Design the rear cover of a hoist's motor, which also carries the brake. Datum: the housing's joint face on the motor's axis, z away from the motor, angles from x.

- Housing: 85 mm bore, shared with the stator; M5 threads at radius 49, at 0, 120 and 240°. The rotor's air gap is 0.5 mm.
- Bearing 6202, 35 × 11 mm, from z = 1 to 12. It floats against a wave washer 1.5 mm high.
- Brake: seated at z = 15.5, 72 mm across, on M4 screws at radius 30, at 60, 180 and 300°, which enter 9 mm. Torque 4 N m. Its hub, 26 mm across, turns through the cover.
- Hall board on the motor side, M3 at radius 30, ±45°.
- Leads pass through grommets of 22 × 7 mm at (28, 0), along y, and 13 × 7 mm at (0, 32), along x, then leave sideways; M4 tie mount at (0, −30).

We make 4,000 a year.

Flange, bearing hub and brake seat make one compact shape without undercuts, so at 4,000 a year I die-cast it in A380.

With an air gap of 0.5 mm the bearing must sit true to the stator. A spigot of 84.96 mm enters the housing bore that holds the stator, and it is turned in one chucking with the joint face and bearing seat. The seat is 35.02 mm, so the bearing slides as the parts warm. A lip at z = 13.5 backs the wave washer and leaves an opening of about 31 mm for the hub.

Both lead slots lie under the 72 mm brake. So the flange is only 4 mm thick, and the brake stands 11.5 mm above it on the hub and three ribbed bosses, between which the leads run out. Each brake screw takes 4,000 / (3 × 30) = 44 N across. Its thread is 11 mm deep, and the drilled hole stops 1.8 mm short of the motor side, so no chips or dust come through.

The part in CadQuery (millimetres):

```python
"""Motor cover."""

import cadquery as cq
from math import atan2, cos, degrees, dist, hypot, radians, sin, sqrt, tan


def polar(radius, angle, centre=(0, 0)):
    return (centre[0] + radius * cos(radians(angle)), centre[1] + radius * sin(radians(angle)))


def heading(a, b):
    return degrees(atan2(b[1] - a[1], b[0] - a[0]))


SLIP = 0.02
LEAD_IN = 0.5
DRILL_POINT = 140
PITCHES, CLEAR = {3: 0.5, 4: 0.7, 5: 0.8}, {3: 3.4, 4: 4.5, 5: 5.5}  # coarse threads and their clearance holes
STOCK = 0.5
RIGHT_X = 42
RIB = 3
BOSS_DRAFT = 3
SCREW_BOSS = 11
BEARINGS = {"6202": (15, 35, 11, 21.4)}  # ISO 15: bore, outside, width; inner ring
ROTOR_BEARING_X = (-43, 43)
FLOATING_BORE = BEARINGS["6202"][1] + SLIP  # the rotor's rear bearing slides under its wave washer
WAVE_GAP = 1.5
MOTOR_TUBE_D = 92
SPIGOT = (84.96, 3)
MOTOR_CIRCLE = 49
MOTOR_SCREWS, MOTOR_COVER_T = [polar(MOTOR_CIRCLE, a) for a in (0, 120, 240)], 4
HALL_SCREWS = [polar(30, a) for a in (-45, 45)]
HALL_SLOT, GROMMET_LIP, HALL_TIE = (22, 7), (1.3, 1), (0, -30)  # a lip's width and thickness
HALL_LEADS, PHASE_LEADS, PHASE_SLOT, SLOT_DRAFT = (28, 0), (0, 32), (13, 7), 5
BRAKE_X = 57.5
BRAKE_CIRCLE = 30
BRAKE_SCREWS = [polar(BRAKE_CIRCLE, a) for a in (60, 180, 300)]
BRAKE_FACE, REAR_SEAT = BRAKE_X - RIGHT_X, ROTOR_BEARING_X[1] + BEARINGS["6202"][2] + WAVE_GAP - RIGHT_X


def turned(profile):
    """Revolves (radius, height) corners about Z."""
    return cq.Workplane("XZ").polyline(profile).close().revolve(360, (0, 0, 0), (0, 1, 0))


def lobed(disc_r, lobe_r, reach, corners, first, blend, z):
    """A disc with three lobes, the first at an angle, joined by arcs of radius blend about the corners.
    Disc and lobes are given too large by that radius; the corners run from lobe to disc."""
    a, b = heading((0, 0), corners[-1]), heading((reach, 0), corners[0])
    turns = [180 + b, *[270] * (len(corners) - 1), 180 + a]
    side = [(corner, blend, start, end) for corner, start, end in zip(corners, turns, turns[1:])]
    other = [((x, -y), blend, -end, -start) for (x, y), _, start, end in reversed(side)]
    arcs = [*other, ((reach, 0), lobe_r - blend, -b, b), *side, ((0, 0), disc_r - blend, a, 120 - a)]

    path, here = cq.Workplane(origin=(0, 0, z)), None
    for turn in (first, first + 120, first + 240):
        for centre, radius, start, end in arcs:
            middle = polar(hypot(*centre), heading((0, 0), centre) + turn)
            begin = polar(radius, start + turn, middle)
            if here is None:
                path = path.moveTo(*begin)
            elif dist(here, begin) > 1e-6:
                path = path.lineTo(*begin)
            here = polar(radius, end + turn, middle)
            path = path.threePointArc(polar(radius, (start + end) / 2 + turn, middle), here)
    return path.close().val()


def flange_outline(z):
    disc_r, lobe_r = MOTOR_TUBE_D / 2 - 1 + 3, SCREW_BOSS / 2 + 3
    x = (disc_r**2 + MOTOR_CIRCLE**2 - lobe_r**2) / (2 * MOTOR_CIRCLE)
    blend = 3 - (MOTOR_COVER_T - z) * tan(radians(BOSS_DRAFT))
    return lobed(disc_r, lobe_r, MOTOR_CIRCLE, [(x, sqrt(disc_r**2 - x**2))], 0, blend, z)


def hub_outline(z):
    disc_r, lobe_r, rib = (42 + 3) / 2, (8.5 + 3) / 2, (RIB + 3) / 2
    corners = [(BRAKE_CIRCLE - sqrt(lobe_r**2 - rib**2), rib), (sqrt(disc_r**2 - rib**2), rib)]
    blend = 1.5 - (BRAKE_FACE + STOCK - z) * tan(radians(2))
    return lobed(disc_r, lobe_r, BRAKE_CIRCLE, corners, 60, blend, z)


# flange and hub
flange = cq.Solid.makeLoft([flange_outline(0), flange_outline(MOTOR_COVER_T)], True)
hub = cq.Solid.makeLoft([hub_outline(MOTOR_COVER_T), hub_outline(BRAKE_FACE)], True)
cover = (
    cq.Workplane(obj=flange)
    .union(cq.Workplane(obj=hub))
    .edges(cq.selectors.BoxSelector((-36, -36, MOTOR_COVER_T - 0.1), (36, 36, MOTOR_COVER_T + 0.1), boundingbox=True))
    .fillet(0.8)
)

# spigot, hollow as cast
r, deep = SPIGOT[0] / 2, SPIGOT[1]
spigot = cq.Workplane("XY").circle(r).extrude(-deep).faces("<Z").edges().chamfer(LEAD_IN)
hollow = turned([(0, -deep - STOCK), (r - 3, -deep - STOCK), (r - 3.4, 0), (0, 0)]).faces(">Z").edges().fillet(1)
cover = cover.union(spigot).cut(hollow)

# the bearing's seat, with a relief behind it that clears the inner ring
seat_r, slope = FLOATING_BORE / 2, tan(radians(BOSS_DRAFT))
relief_r = BEARINGS["6202"][1] / 2 - STOCK - 1.5
end = BRAKE_FACE + STOCK + 1
cover = cover.cut(
    turned(
        [
            (0, 0),
            (seat_r + LEAD_IN, 0),
            (seat_r, LEAD_IN),
            (seat_r, REAR_SEAT),
            (relief_r - STOCK * slope, REAR_SEAT),
            (relief_r - (end - REAR_SEAT + STOCK) * slope, end),
            (0, end),
        ]
    )
)

# ways out for the leads
for size, centre, angle in ((HALL_SLOT, HALL_LEADS, 90), (PHASE_SLOT, PHASE_LEADS, 0)):
    cover = cover.cut(
        cq.Workplane(origin=(*centre, MOTOR_COVER_T)).slot2D(*size, angle).extrude(-MOTOR_COVER_T, taper=-SLOT_DRAFT)
    )
cover = cover.cut(
    cq.Workplane(origin=(*HALL_LEADS, GROMMET_LIP[1]))
    .slot2D(*(size + 2 * GROMMET_LIP[0] + 0.4 for size in HALL_SLOT), 90)
    .extrude(-GROMMET_LIP[1], taper=-2 * SLOT_DRAFT)
)  # takes a grommet's lip under the Hall board

# screw holes
for d, places in ((CLEAR[5], MOTOR_SCREWS), (3, HALL_SCREWS), (4, [HALL_TIE])):
    cover = cover.cut(cq.Workplane("XY").pushPoints(places).circle(d / 2).extrude(MOTOR_COVER_T))

# blind threads, drilled three pitches deeper
core, thread_end = (4 - PITCHES[4]) / 2, BRAKE_FACE - 11
floor = thread_end - 3 * PITCHES[4]
tapped = turned(
    [
        (0, BRAKE_FACE),
        (2, BRAKE_FACE),
        (2, thread_end),
        (core, thread_end),
        (core, floor),
        (0, floor - core / tan(radians(DRILL_POINT / 2))),
    ]
)
for at in BRAKE_SCREWS:
    cover = cover.cut(tapped.translate((*at, 0)))

result = cover
```
